Two upright ribs, 600 a year, carry the outer bearings of a breaker's main shaft inside its welded case. Measure y back from the truck's front face and z from the station floor.

The rib joins the floor at z 60, the deck at z 670 and the rear wall at y 488. The 35 mm shaft comes in from the front, already built into its mechanism, and ends up at y 295, z 348. Its flange bearing has M14 bolts 65 mm above and below.

A closed pole presses 3.3 kN on the shaft, 62 mm outside this bearing. The next bearing is 124 mm inside, so this one takes 3.3 x 186 / 124 = 5 kN.

A spring anchor needs an M8 screw at y 197, z 612, and a cable tie mount an M5 at y 220, z 588. On one rib, a nut plate is welded on at y 320 to 340, z 545 to 668. Up to z 500, a spring works ahead of y 265. Weight counts: hoists lift 500 kg.

The shaft arrives as part of a finished mechanism, so a closed bearing hole is impossible. The rib has a mouth instead, open to the front and 42 mm high, which leaves 3.5 mm above and below the shaft. The flange bearing then bridges the mouth. Its 16 mm bolt holes let it settle on the shaft's line.

The rib is 8 mm mild steel, laser cut flat and welded in. Behind the mouth a neck 44 mm wide remains. Even if all 5 kN crossed it, acting 43 mm off its middle, bending gives 5,000 x 43 / 2,581 = 83 MPa and tension 14 MPa more, well under 235.

The front edge at y 272 stays 7 mm behind the spring's space. Two windows take out about 2 kg. They begin at y 360, so the nut plate meets solid steel. Below the bearing, a slanting leg about 33 mm wide leads to the floor. The upper rear corner is cut off by 10 mm to pass the deck's bend.

CAD program (FreeCAD, mm):

```python
"""Outer rib, drawn lying flat: x runs back from the truck's front face, y up from the station floor, z through the plate."""

import FreeCAD as App
import Part
from FreeCAD import Vector
from math import sin, tan

SIDES = (-1, 1)  # below, above the shaft
CLEAR = {3: 3.4, 4: 4.5, 5: 5.5, 6: 6.6, 8: 9, 10: 11, 12: 13.5, 14: 16, 16: 17.5}
CASE_REAR = 495
CASE_BOTTOM = 56
FLOOR_T, REAR_T, DECK_T, RIB_T = 4, 2, 5, 8
FLOOR_Z = CASE_BOTTOM + FLOOR_T
REAR_Y = CASE_REAR - DECK_T - REAR_T
DECK_Z = 675
RIB_WINDOW = (360, 455, 560, 640, 25)
MAIN_AT = (295, 348)
MAIN_D = 35
UNIT_BOLTS = 130
OPENING_ANCHOR = (197, 612)
MOUNT_REACH = 12
SERVICE_RUN = (208, 588)


def pad(edges):
    """A plate of the rib's thickness with this outline."""
    return Part.Face(Part.Wire(edges)).extrude(Vector(0, 0, RIB_T))


def outline(*corners):
    """A polygon; a corner (u, v, r) is rounded."""
    points = [Vector(c[0], c[1], 0) for c in corners]
    ends, arcs = [], []
    for i, c in enumerate(corners):
        p = points[i]
        if len(c) == 2:
            ends.append((p, p))
            arcs.append(None)
            continue
        a = (points[i - 1] - p).normalize()
        b = (points[(i + 1) % len(points)] - p).normalize()
        half = a.getAngle(b) / 2
        reach = c[2] / tan(half)
        start, end = p + a * reach, p + b * reach
        middle = p + (a + b).normalize() * (c[2] / sin(half) - c[2])
        ends.append((start, end))
        arcs.append(Part.Arc(start, middle, end).toShape())
    edges = []
    for i, arc in enumerate(arcs):
        if arc:
            edges.append(arc)
        edges.append(Part.LineSegment(ends[i][1], ends[(i + 1) % len(ends)][0]).toShape())
    return pad(edges)


def span(u0, u1, v0, v1, r):
    return outline((u0, v0, r), (u1, v0, r), (u1, v1, r), (u0, v1, r))


def slot(u0, u1, v, width):
    """A slot along u between two end centres."""
    r = width / 2
    a, b = Vector(u0, v - r, 0), Vector(u1, v - r, 0)
    c, d = Vector(u1, v + r, 0), Vector(u0, v + r, 0)
    return pad([
        Part.LineSegment(a, b).toShape(),
        Part.Arc(b, Vector(u1 + r, v, 0), c).toShape(),
        Part.LineSegment(c, d).toShape(),
        Part.Arc(d, Vector(u0 - r, v, 0), a).toShape(),
    ])


def drill(d, centres):
    return [Part.makeCylinder(d / 2, RIB_T, Vector(u, v, 0)) for u, v in centres]


top, (y, z) = DECK_Z - DECK_T, MAIN_AT
rib = outline((440, FLOOR_Z), (REAR_Y - 8, FLOOR_Z), (REAR_Y, FLOOR_Z + 8), (REAR_Y, top - 10), (REAR_Y - 10, top), (180, top),
              (180, 595, 10), (y - 23, 532, 30), (y - 23, z - 90, 20), (y + 45, z - 90, 30), (440, 160, 30))
pockets = [
    slot(y - 60, y, z, MAIN_D + 7),
    outline((360, 520, 30), (360, 285, 30), (455, 192, 15), (455, 520, 30)),
    span(*RIB_WINDOW),
]
pockets += drill(CLEAR[14], [(y, z + s * UNIT_BOLTS / 2) for s in SIDES])
pockets += drill(CLEAR[8], [OPENING_ANCHOR])
pockets += drill(5, [(SERVICE_RUN[0] + MOUNT_REACH, SERVICE_RUN[1])])

result = rib.cut(pockets)
Part.show(result)
```
